Where four phase leads leave a motor's rear end cap, they need a seal against dust and protection from the cast edge.

The opening is a notch in the cap's top wall, 16 mm wide and 15 long, with sharp rear corners and a wall 3.2 mm thick. Its sides close in slightly toward the rear. The front is open until the stator's flat face closes it during assembly. Taking that face as datum, the leads pass upward 12.5 mm behind it, in a row at 3 mm pitch centred on the notch. Each is 1.8 mm over its insulation.

The piece is threaded on the leads before the stator goes in. Above the wall there are 14 mm free. Nothing else holds it, and the motor shakes. Expect 100 °C, paper dust, and 3,000 pieces a year.

Nothing but squeeze can hold this piece, so the notch and the closing stator do it. The body is 17.5 × 16.5 mm, 1.5 mm larger than the notch each way, and the stator presses it home. NBR takes the heat.

The body is 3.2 mm deep, as thick as the wall. A lip 1 mm wider all round and 1.5 mm thick lies on top, covers the notch's edge and stops the plug from falling in. The lower edge is chamfered by 0.8 mm to start it into the notch.

Four holes of 1.6 mm grip the 1.8 mm leads. They sit 5 mm behind the body's middle, in line with the leads' solder points, so the leads rise straight.

It is pressed in a shut mould that parts on the lip's top.

CAD program (build123d, mm):

```python
"""Cap grommet: the origin lies on the wall's top, in the middle of the notch and 7.5 behind the stator's face; y points to the rear and z up."""

from build123d import *

MOTOR = 86  # NEMA 34
FRONT_CAP = 13.5
STACK = 64
STACK_END = FRONT_CAP + STACK
ROOM = 39.8
REAR_ROOM = 15
LEAD_IN = 0.4
NOTCH_W, NOTCH_L = 16, REAR_ROOM
REAR_FORM = 10
BOARD_T = 1.6
LEAD_D = 1.8
LEAD_PITCH = 3
LEAD_DEPTH = STACK_END + REAR_FORM + BOARD_T + LEAD_D / 2
GROMMET_LIP, GROMMET_RIM, GROMMET_HOLE = 1, 1.5, 1.6  # the holes grip the leads
CAP_SQUEEZE = 1.5


def row(count, pitch):
    return [(k - (count - 1) / 2) * pitch for k in range(count)]


LEADS = row(4, LEAD_PITCH)
wide = NOTCH_W + CAP_SQUEEZE
long = NOTCH_L + CAP_SQUEEZE
radius = 1
wall = MOTOR / 2 - ROOM
offset = LEAD_DEPTH - STACK_END - NOTCH_L / 2

with BuildPart() as plug:
    with BuildSketch():
        RectangleRounded(wide + 2 * GROMMET_LIP, long + 2 * GROMMET_LIP, radius + GROMMET_LIP)
    extrude(amount=GROMMET_RIM)
    with BuildSketch():
        RectangleRounded(wide, long, radius)
    extrude(amount=-wall)
    chamfer(plug.edges().group_by(Axis.Z)[0], 2 * LEAD_IN)
    with Locations(*[(x, offset) for x in LEADS]):
        Cylinder(GROMMET_HOLE / 2, 3 * wall, mode=Mode.SUBTRACT)

result = plug.part
```
